Where the encoder lead enters a motor's rear cover, water jets must stay out and twelve thin wires must not rub on metal. From the midpoint between the cable cap's two screws (9.7 mm to either side) on the cover's flat, the wires' window is 10 x 7.6 mm with 2.5 mm corners, centred 1.1 mm toward the shaft, through a wall up to 3.9 mm thick. The cap covers 25.2 mm across and from 6.1 mm behind to 13 mm ahead, with a 0.8 mm rim and its corners cut by 2.4 mm behind, 10.4 mm ahead on the lead's side and 6 mm ahead on the other; it leaves 0.75 mm of height over the flat and stands on the metal round its screws, on feet 4.8 mm wide that run out to its sides. The 7 mm lead leaves at (7.6, 9.7), 45 degrees to one side, 4.7 mm above the flat, under an 8.4 mm arch 3.5 mm long; a hexagonal metal ferrule, 4 mm long, 8.4 mm across its flats and 9.2 mm across its blunted corners, sits on it from 5 mm inside, one corner down. The frame reaches 105 °C. Quantity: 20,000 yearly.

Three leak paths meet here: under the cap, round the lead, and where the two join. Separate seals would leave a gap at that corner, so gasket, grommet and window bush are one moulding. FKM keeps its spring at 105 °C.

The gasket is 1 mm thick and the cap leaves 0.75 mm, a 25% squeeze. It is cut away round the screws, where the cap's feet stand on metal and set that squeeze.

The grommet is 8.8 mm across in an 8.4 mm arch, and its hole is 6.8 mm for a 7 mm lead, so it is tight inside and out. Its sides flare down into the gasket.

The bush is 4 mm deep, more than the wall's thickness, so the wires meet rubber all the way. Its 0.9 mm wall leaves about 8.2 x 5.8 mm for them. A notch in the gasket makes room for the ferrule, which would otherwise press on it. The lead's hole lies across the mould's opening, so a loose pin forms it.

The part in CadQuery (millimetres):

```python
"""Feedback seal."""

import math
import cadquery as cq

FRAME = 60
CORE_DRAFT = 3
FEEDBACK_WINDOW = (10, 7.6, 90.4, 4)
WINDOW_R = 2.5
FEEDBACK_CAP = dict(y=FRAME / 2, z=91.5, screw_x=9.7, width=25.2, back=6.1, front=13, height=10.4, lean=17, edge=1.8, corners=(2.4, 2.4, 10.4, 6),
                    mouth=(7.6, 9.7, 4.7), heading=45, hood=11.2, gasket=1)
CAP_RIM, CAP_FOOT_R, SQUEEZE, GROMMET_D, GROMMET_L, BUSH_WALL = 0.8, 2.4, 0.2, 8.8, 3.5, 0.9
LEAD_D = 7
FERRULE_D = 9.2
FERRULE_L = 4
FERRULE_PLAY = 0.1
SHOULDER_T = 1.5
FERRULE_AT = GROMMET_L + SHOULDER_T


def polar(radius, angle):
    return radius * math.cos(math.radians(angle)), radius * math.sin(math.radians(angle))


def slope(length, angle=CORE_DRAFT):
    return length * math.tan(math.radians(angle))


def cap_plan(cap, inset=0):
    """The cap's footprint, with its four corners cut off."""
    x, back, front = cap["width"] / 2 - inset, inset - cap["back"], cap["front"] - inset
    a, b, c, d = (max(size - 0.6 * inset, 0.6) for size in cap["corners"])
    points = [
        (-x, back + a), (a - x, back),
        (x - b, back), (x, back + b),
        (x, front - c), (x - c, front),
        (d - x, front), (-x, front - d),
    ]
    return cq.Workplane("XY").polyline(points).close()


def mouth_plane(cap):
    """Where the lead leaves the cap; its z points along the lead."""
    across, along = polar(1, 180 - cap["heading"]), polar(1, 90 - cap["heading"])
    return cq.Plane(origin=cap["mouth"], xDir=(*across, 0), normal=(*along, 0))


def grommet_arch(cap, diameter, offset):
    """A round top on flared sides that reach down to the cap's foot."""
    r, foot = diameter / 2, cap["mouth"][2]
    x, y = polar(r, 2)
    spread = x + slope(foot + y, 2)
    return (
        cq.Workplane(mouth_plane(cap))
        .workplane(offset=offset)
        .moveTo(x, y)
        .threePointArc((0, r), (-x, y))
        .lineTo(-spread, -foot)
        .lineTo(spread, -foot)
        .close()
    )


def screw_niches(cap, radius, z):
    x = cap["screw_x"] + 3
    return (
        cq.Workplane("XY", origin=(0, 0, z))
        .pushPoints([(-x, 0), (x, 0)])
        .slot2D(6 + 2 * radius, 2 * radius)
    )


def ferrule_plan(cap, width, start, z):
    """A strip under the lead at height z, from so far inside the mouth to the ferrule's inner end."""
    x, y, _ = cap["mouth"]
    length = FERRULE_AT + FERRULE_L + FERRULE_PLAY - start
    plane = cq.Plane(origin=(x, y, z), xDir=(*polar(1, -cap["heading"]), 0), normal=(0, 0, 1))
    return cq.Workplane(plane).center(0, -start - length / 2).rect(width, length)


def rounded_rect(width, length, radius):
    return cq.Sketch().rect(width, length).vertices().fillet(radius)


cap = FEEDBACK_CAP
window = FEEDBACK_WINDOW

(width, length, middle, bush), gasket = window, cap["gasket"]
window_y = cap["z"] - middle

seal = (
    cap_plan(cap, CAP_RIM + 0.15).extrude(gasket)
    .union(grommet_arch(cap, GROMMET_D, -0.2).extrude(0.2 - GROMMET_L))
    .cut(cq.Workplane(mouth_plane(cap)).circle((LEAD_D - SQUEEZE) / 2).extrude(-GROMMET_L))
    .cut(screw_niches(cap, CAP_FOOT_R + 0.15, 0).extrude(gasket))
)
if cap["mouth"][2] - FERRULE_D / 2 < gasket:  # room for the ferrule's lower corner
    seal = seal.cut(ferrule_plan(cap, FERRULE_D / 2, FERRULE_AT - FERRULE_PLAY, 0).extrude(gasket))

# a bush lines the window, so that no core touches metal
lining = (
    cq.Workplane("XY", origin=(0, window_y, 0))
    .placeSketch(rounded_rect(width - 0.1, length - 0.1, WINDOW_R))
    .extrude(-bush, taper=1)
)
opening = (
    cq.Workplane("XY", origin=(0, window_y, gasket))
    .placeSketch(rounded_rect(width - 2 * BUSH_WALL, length - 2 * BUSH_WALL, WINDOW_R - BUSH_WALL))
    .extrude(-gasket - bush, taper=1)
)
seal = seal.union(lining).cut(opening)

result = seal
```
